Design the shaft of a 100 W servo motor: 0.98 N m peak, 4500 rpm, 150 N sideways and 78 N endwise at its output, 10,000 a year. Stations are in mm behind the mounting face. The output is 8 h6 to -24, with a coupling's set screw at -14, and a seal lip runs on 9 mm at about 0; a 10 mm bore bearing sits at 3 to 11 with a 1 mm snap ring ahead of it, and an 8 mm bore one at 80 to 87. Between them go the rotor, 12 mm bore, from 17.2 to 47.6 with a 4 x 4 x 20 key centred at 32.4, and a brake hub, 10 mm bore, from 54 to 62 with a 3 x 3 x 6 key at 58, then a brake magnet with an 11.5 mm bore. An encoder hub with a 5 mm bore, 8.5 mm deep, starts at 89; it takes an M2.5 centre screw and must fit one way only, by a dog in line with the rotor key that reaches forward to 87.7, its inner face 2.73 mm from the axis.

C45 bar is turned, milled for the keys and ground on its seats. The diameters fall both ways from a 14 mm collar between front bearing and rotor, so rotor, hubs and bearings slide on from one end or the other and have a shoulder to stop on.

Bending is highest under the front bearing: 150 N x 21 mm / 98 mm³ = 32 MPa. The peak torque adds about 10 MPa in the 8 mm end. Both are low for this steel.

The bearing seats are 0.007 mm over size for a press fit. The rotor and brake hub seats are 0.03 mm under, which leaves room for a bonding compound; the keys carry the torque. Inside the brake magnet the shaft is 9.8 mm and runs clear.

A 3.4 mm dimple takes the set screw. Just ahead of the 5 mm stub a flat, 2.7 mm from the axis, gives the encoder hub its single position.

The model, in FreeCAD:

```python
"""Shaft."""

from math import radians, tan

import FreeCAD as App
import Part
from FreeCAD import Vector

PITCH = {2: 0.4, 2.5: 0.45, 3: 0.5}
RUN_OUT = 2  # pitches of plain hole under a thread
JOINT_AT = 87.5
FRONT_BEARING = (10, 26, 15.1, 15.7, 8)
REAR_BEARING = (8, 22, 12.5, 13.1, 7)
FRONT_BEARING_AT = 3
KEEPER_AT = FRONT_BEARING_AT + FRONT_BEARING[4]
WAVE_H = 0.5
REAR_BEARING_AT = JOINT_AT - WAVE_H - REAR_BEARING[4]
SNAP_D = 9.6
SNAP_GROOVE = 1.1
CORE_AT = 18.7
ROW_L = 13.7
ROTOR_BORE = 12
ROTOR_KEY_W = 4
ROTOR_KEY_L = 20
ROTOR_KEY_SEAT = 2.5
ROTOR_KEY_AT = CORE_AT + ROW_L
BALANCE_T = 1.5
BEARING_PRESS, BOND = 0.007, 0.03
WALL_AT = 79.5
YOKE_L = 14
BRAKE_GAP = 0.2
PRESSURE_T = 2.8
YOKE_AT = WALL_AT - YOKE_L
PRESSURE_AT = YOKE_AT - BRAKE_GAP - PRESSURE_T
HUB_L = 8
HUB_BORE = 10
HUB_AT = PRESSURE_AT - 0.5 - HUB_L
KEY_W = 3
KEY_L = 6
KEY_SEAT = 1.8
KEY_AT = HUB_AT + HUB_L / 2
STUB_AT, STUB_D, STUB_L, STUB_DEPTH = 89, 5, 8, 6
FLAT_X = 2.7
FLAT_L = 1.5
SHAFT_D, SHAFT_OUT, SEAL_LAND_D, SEAL_LAND_AT = 8, 24, 9, -4
DIMPLE_AT = -14
DIMPLE_D = 3.4
SHAFT_CHAMFER = 0.3
COLLAR_D, JOURNAL_AT = 14, 0.4
SHAFT_STEPS = [
    (SHAFT_D - 0.005, -SHAFT_OUT, SEAL_LAND_AT),
    (SEAL_LAND_D, SEAL_LAND_AT, JOURNAL_AT),
    (FRONT_BEARING[0] + BEARING_PRESS, JOURNAL_AT, KEEPER_AT),
    (COLLAR_D, KEEPER_AT, CORE_AT - BALANCE_T),
    (ROTOR_BORE - BOND, CORE_AT - BALANCE_T, HUB_AT),
    (HUB_BORE - BOND, HUB_AT, PRESSURE_AT),
    (HUB_BORE - 0.2, PRESSURE_AT, REAR_BEARING_AT),
    (REAR_BEARING[0] + BEARING_PRESS, REAR_BEARING_AT, STUB_AT),
    (STUB_D - 0.02, STUB_AT, STUB_AT + STUB_L),
]


def lean(length, angle):
    return length * tan(radians(angle))


def section(points):
    """Half a round piece, to revolve about z: (diameter, z)."""
    corners = [Vector(0, d / 2, z) for d, z in points]
    return Part.Face(Part.makePolygon(corners + corners[:1]))


def to_axis(points):
    return section([(0, points[0][1]), *points, (0, points[-1][1])])


def drilled(d, depth, z):
    return Part.makeCylinder(d / 2, depth, Vector(0, 0, z - depth))


def tapped(size, depth, z):
    return [drilled(size, depth, z), drilled(size - PITCH[size], depth + RUN_OUT * PITCH[size], z)]


def tube(inside, outside, length, z):
    base = Vector(0, 0, z)
    return Part.makeCylinder(outside / 2, length, base).cut(Part.makeCylinder(inside / 2, length, base))


def keyseat(d, station, length, width, depth):
    x, r = d / 2 - depth, width / 2
    low, high = station - length / 2 + r, station + length / 2 - r
    a, b = Vector(x, -r, low), Vector(x, -r, high)
    c, e = Vector(x, r, high), Vector(x, r, low)
    outline = Part.Wire([
        Part.LineSegment(a, b).toShape(),
        Part.Arc(b, Vector(x, 0, high + r), c).toShape(),
        Part.LineSegment(c, e).toShape(),
        Part.Arc(e, Vector(x, 0, low - r), a).toShape(),
    ])
    return Part.Face(outline).extrude(Vector(width, 0, 0))


def shaft_contour():
    """(diameter, station) from tip to tail. Every shoulder has a lead-in chamfer; a low one is all chamfer."""
    steps, points = [(0, None, -SHAFT_OUT), *SHAFT_STEPS, (0, None, None)], []
    for front, rear in zip(steps, steps[1:]):
        z, way = front[2], 1 if rear[0] > front[0] else -1
        small, large = sorted((front[0], rear[0]))
        if large - small > 4 * SHAFT_CHAMFER:
            shoulder = [(small, z), (large - 2 * SHAFT_CHAMFER, z), (large, z + way * SHAFT_CHAMFER)]
        else:
            shoulder = [(small, z), (large, z + way * (large - small) / 2)]
        points += shoulder[::way]
    return points[1:-1]


KEYSEATS = [(ROTOR_BORE, ROTOR_KEY_AT, ROTOR_KEY_L, ROTOR_KEY_W, ROTOR_KEY_SEAT), (HUB_BORE, KEY_AT, KEY_L, KEY_W, KEY_SEAT)]

shaft = to_axis(shaft_contour()).revolve(Vector(0, 0, 0), Vector(0, 0, 1), 360)
shaft = shaft.cut(tube(SNAP_D, COLLAR_D, SNAP_GROOVE, FRONT_BEARING_AT - SNAP_GROOVE))
for hole in tapped(2.5, STUB_DEPTH, STUB_AT + STUB_L):
    shaft = shaft.cut(hole)
for seat in KEYSEATS:
    shaft = shaft.cut(keyseat(*seat))
shaft = shaft.cut(Part.makeBox(SHAFT_D, SHAFT_D, FLAT_L, Vector(FLAT_X, -SHAFT_D / 2, STUB_AT - FLAT_L)))
dimple_h = lean(DIMPLE_D / 2, 30)
dimple = Part.makeCone(0, DIMPLE_D / 2, dimple_h, Vector(SHAFT_D / 2 - dimple_h, 0, DIMPLE_AT), Vector(1, 0, 0))
shaft = shaft.cut(dimple)  # seat for a coupling's set screw

result = shaft.removeSplitter()
Part.show(result)
```
